Joins a stepper motor to a strain wave reducer at the shoulder and elbow of a robot arm. Datum: the motor's face, mm.
- Motor: pilot 36 x 1.6; four M4 screws on a 50 square; shaft 10 across, whose flat begins 4.5 from the face.
- Reducer: flange 93 across, pilot 56 x 4. Ten M5 screws come through from the motor's side on an 82 circle, at ±22.5°, 67.5°, 90° and 112.5°, and again half a turn round.
- The reducer's input hub, 21 across, stands 12 out of its flange toward the motor and stops where the shaft's flat begins.
- The hub's M4 set screw is tightened after joining, at 146.25° and 8.25 from the datum.
- Grease must stay in.
- 70 N m peak; 600 a year.

The hub fixes the thickness: 12 mm of hub plus 4.5 mm to the shaft's flat makes 16.5 mm. The rim matches the reducer's 93 mm.

Both pilots must share one axis, so I turn the part from 6061-T6, with a 36 mm bore for the motor and a recess 56 mm across and 4.5 mm deep for the reducer. The holes are drilled afterwards. The ten screws clamp the adapter and the reducer to the arm, and friction between the clamped faces carries the torque. It makes 70 / 0.041 = 1,700 N on the screws' circle; tightened to 5 kN each, the screws hold 0.15 x 10 x 5,000 = 7,500 N.

Grease could leave at either face. Each has a groove 1.15 mm deep for a 1.5 mm O-ring, which squeezes the cord by 0.35 mm. The groove's inner wall is 1 % larger than the ring, so the ring stays put while the part is turned over.

A radial hole in the rim lets a key reach the set screw. Its outer 8 mm is tapped M5 for a plug.

CAD program (CadQuery, mm):

```python
"""Motor adapter."""

import math
import cadquery as cq

PITCH = {2.5: 0.45, 3: 0.5, 4: 0.7, 5: 0.8, 6: 1}
CLEAR = {2.5: 2.9, 3: 3.4, 4: 4.5, 5: 5.5, 6: 6.6, 8: 9}
EDGE = 0.5
LEAD_IN = 0.5
THREAD = {"motor": 7.5}


def polar(r, angle):
    return r * math.cos(math.radians(angle)), r * math.sin(math.radians(angle))


def square_of(side):
    return [(sx * side / 2, sy * side / 2) for sx, sy in ((1, 1), (-1, 1), (-1, -1), (1, -1))]


BIG = {"flange_d": 93, "flange_t": 10, "pilot_d": 56, "set_z": -18.25}
REDUCER_PCD = 82
REDUCER_SCREWS = [polar(REDUCER_PCD / 2, side + a) for side in (0, 180) for a in (-22.5, 22.5, 67.5, 90, 112.5)]
ADAPTER_T, ADAPTER_RECESS, ACCESS_ANGLE = 16.5, 4.5, 146.25
REDUCER_O_RING = 60
MOTOR_O_RING = 40
GROOVE_DEEP = 1.15
GROOVE_W = 2
BRAKE_MOTOR = {"holes": square_of(50), "pilot_d": 36}


def drilled(body, plane, spots, d, depth):
    """Drills along the normal of `plane`, which points into the body."""
    return body.cut(cq.Workplane(plane).pushPoints(spots).circle(d / 2).extrude(depth))


def tap_drill(m):
    return round((m - PITCH[m]) * 20) / 20


def tap_room(m):
    return 2 * PITCH[m]


def tapped(body, plane, spots, m, depth, drill=None):
    body = drilled(body, plane, spots, m, depth)
    return drilled(body, plane, spots, tap_drill(m), drill or depth + tap_room(m))


def ring(inner_d, outer_d, z0, z1):
    return cq.Workplane("XY", origin=(0, 0, z0)).circle(outer_d / 2).circle(inner_d / 2).extrude(z1 - z0)


def adapter_outside():
    r = BIG["flange_d"] / 2
    return [(r - EDGE, ADAPTER_T), (r, ADAPTER_T - EDGE), (r, EDGE), (r - EDGE, 0)]


def adapter_inside():
    recess, bore, floor = BIG["pilot_d"] / 2, BRAKE_MOTOR["pilot_d"] / 2, ADAPTER_T - ADAPTER_RECESS
    return [(recess + LEAD_IN, ADAPTER_T), (recess, ADAPTER_T - LEAD_IN), (recess, floor), (bore, floor), (bore, LEAD_IN), (bore + LEAD_IN, 0)]


ACCESS_Z, ACCESS_THREAD = ADAPTER_T + BIG["flange_t"] + BIG["set_z"], 8
ACCESS = cq.Plane(
    origin=(*polar(BIG["flange_d"] / 2, ACCESS_ANGLE), ACCESS_Z),
    xDir=(0, 0, 1),
    normal=(*polar(-1, ACCESS_ANGLE), 0),
)
ACCESS_DEEP = (BIG["flange_d"] - BRAKE_MOTOR["pilot_d"]) / 2 + 1


def o_ring_groove(bore):
    """Its inner wall stretches the ring by 1 %, so that the ring stays in it."""
    return 1.01 * bore, 1.01 * bore + 2 * GROOVE_W


adapter = (
    cq.Workplane("XZ")
    .polyline(adapter_outside() + adapter_inside()[::-1])
    .close()
    .revolve(360, (0, 0, 0), (0, 1, 0))
    .cut(ring(*o_ring_groove(REDUCER_O_RING), ADAPTER_T - GROOVE_DEEP, ADAPTER_T))
    .cut(ring(*o_ring_groove(MOTOR_O_RING), 0, GROOVE_DEEP))
)
adapter = drilled(adapter, "XY", REDUCER_SCREWS, CLEAR[5], ADAPTER_T)
adapter = tapped(adapter, "XY", BRAKE_MOTOR["holes"], 4, THREAD["motor"])
adapter = tapped(adapter, ACCESS, [(0, 0)], 5, ACCESS_THREAD, ACCESS_DEEP)

result = adapter
```
